The stator of a small servo motor is a ring of twelve equal segments, each with one tooth and one coil. The part wanted is the sheet from which the segments are stacked.

- Ring: 54.08 mm outside, pressed inward all round by its frame; 27 mm bore; 15 mm long.
- Rotor: 26 mm across, eight poles, up to 5,000 rpm, so the flux alternates at 333 Hz.
- Each tooth carries a peak flux of 85 µWb.
- Each coil has 140 turns of 0.28 mm wire and needs about 14 mm² on either side of the tooth, inside insulation 1 mm thick.
- Segments are wound singly, gripped from outside, and then closed into a ring. Neighbours must locate each other.
- 7.2 million sheets a year.

With 7.2 million sheets a year, stamping from strip is the only sensible process. The strip is 0.5 mm M400-50A, coated with bonding varnish, so 30 sheets make the 15 mm stack without rivets or welds.

The tooth is 3.8 mm wide. At 85 µWb that gives 85 / (3.8 × 15) = 1.5 T, close to where this steel starts to saturate, and a wider tooth would take room from the wire. The shoe at the bore is 5.8 mm wide, which leaves about 1.4 mm between neighbours. That gap can be narrow because the coil is wound before the ring is closed.

The yoke is 2.6 mm thick at the joints. There a round tongue of 0.5 mm radius enters a groove 0.02 mm larger in radius, so the segments line up and the frame's pressure closes the ring. A notch of 0.8 mm radius at the back gives the winding machine its grip. It lies behind the tooth, where the steel is deepest.

The part in build123d (millimetres):

```python
"""Lamination."""

import math
from build123d import *

FRONT_BORE = 54
TEETH = 12
SHEET_T = 0.5
STATOR_D, STATOR_BORE = FRONT_BORE + 0.08, 27  # shrunk into the frame at 200 C
TOOTH_W, SHOE_W, SHOE_X, YOKE_X = 3.8, 5.8, 14.4, 23.6
TONGUE_R, TONGUE_AT, NOTCH_R = 0.5, 25.7, 0.8
HALF_TOOTH = 180 / TEETH


def polar(radius, angle):
    return radius * math.cos(math.radians(angle)), radius * math.sin(math.radians(angle))


def lean(height, angle):
    return height * math.tan(math.radians(angle))


def tooth_outline():
    """A twelfth of the stator's section: yoke, tooth and shoe."""
    far = STATOR_D
    side = [(0, SHOE_W / 2), (SHOE_X, SHOE_W / 2), (SHOE_X, TOOTH_W / 2), (YOKE_X, TOOTH_W / 2), (YOKE_X, lean(YOKE_X, HALF_TOOTH)), (far, lean(far, HALF_TOOTH))]
    with BuildSketch() as sketch:
        Polygon(*[(x, -y) for x, y in side], *side[::-1], align=None)
        Circle(STATOR_D / 2, mode=Mode.INTERSECT)
        Circle(STATOR_BORE / 2, mode=Mode.SUBTRACT)
    return sketch.sketch


with BuildPart() as lamination:
    with BuildSketch() as sketch:
        add(tooth_outline())
        fillet(sketch.vertices().filter_by(lambda v: v.X < SHOE_X + 0.01 and abs(v.Y) > TOOTH_W / 2 + 0.01), SHEET_T / 2)
        with Locations(polar(TONGUE_AT, HALF_TOOTH)):
            Circle(TONGUE_R)
        with Locations(polar(TONGUE_AT, -HALF_TOOTH)):
            Circle(TONGUE_R + 0.02, mode=Mode.SUBTRACT)
        with Locations((STATOR_D / 2, 0)):  # the winder holds the stack by this notch
            Circle(NOTCH_R, mode=Mode.SUBTRACT)
    extrude(amount=SHEET_T)

result = lamination.part
```
